Two of these join a robot's front bumper to the carriage that it slides on, one each side; 80 a year.

Interfaces, in mm from the carriage's hole, x outward, y rearward:
- Carriage: one M6 screw at (0, 0).
- Bumper bracket: two M6 screws, at (-50, -44) and (-36.5, -32.1).
- Both seats are flat, level with each other, and face up. All their holes are 6.6.

The opposite side is the mirror image.

Load: up to 540 N rearward on each link, when the robot drives against a wall. The link must not swing at the bumper's end. It works in the open, in wet grass.

Both seats lie in one plane, so a flat bar does the job, and a flat bar can be turned over to serve the other side. It is laser cut from 4 mm S355 and zinc plated, with no bend and no weld.

The outer holes are 66.6 mm apart. The third sits 18 mm from the bumper's end, and this pair of screws keeps the link from turning there.

The push bends the link in its own plane. At the inner bracket screw the lever is 36.5 mm: 540 N x 36.5 mm = 19.7 N m. With a 20 mm width less the 6.6 mm hole, the section has 257 mm³, so the stress is 77 MPa, far below the yield of 355. The ends are full radii round the outer holes, which leaves 6.7 mm of steel beside each.

The model, in CadQuery:

```python
"""Bumper link. Origin midway between the outer holes, on the underside; x runs along the link toward the carriage's hole.
KNEE and WRIST are the outer holes at the carriage and at the bumper, measured from the robot's own origin."""

import math
import cadquery as cq

CLEAR = {3: 3.4, 4: 4.5, 5: 5.5, 6: 6.6, 8: 9, 10: 11}  # clearance holes
THICK = 4
KNEE = (160, -324)
WRIST = (110, -368)
WRIST_PITCH = 18

half = math.dist(KNEE, WRIST) / 2
link = (
    cq.Workplane("XY")
    .slot2D(2 * half + 20, 20)
    .extrude(THICK)
    .faces(">Z")
    .workplane(origin=(0, 0, 0))
    .pushPoints([(x, 0) for x in (-half, WRIST_PITCH - half, half)])
    .hole(CLEAR[6])
)

result = link
```
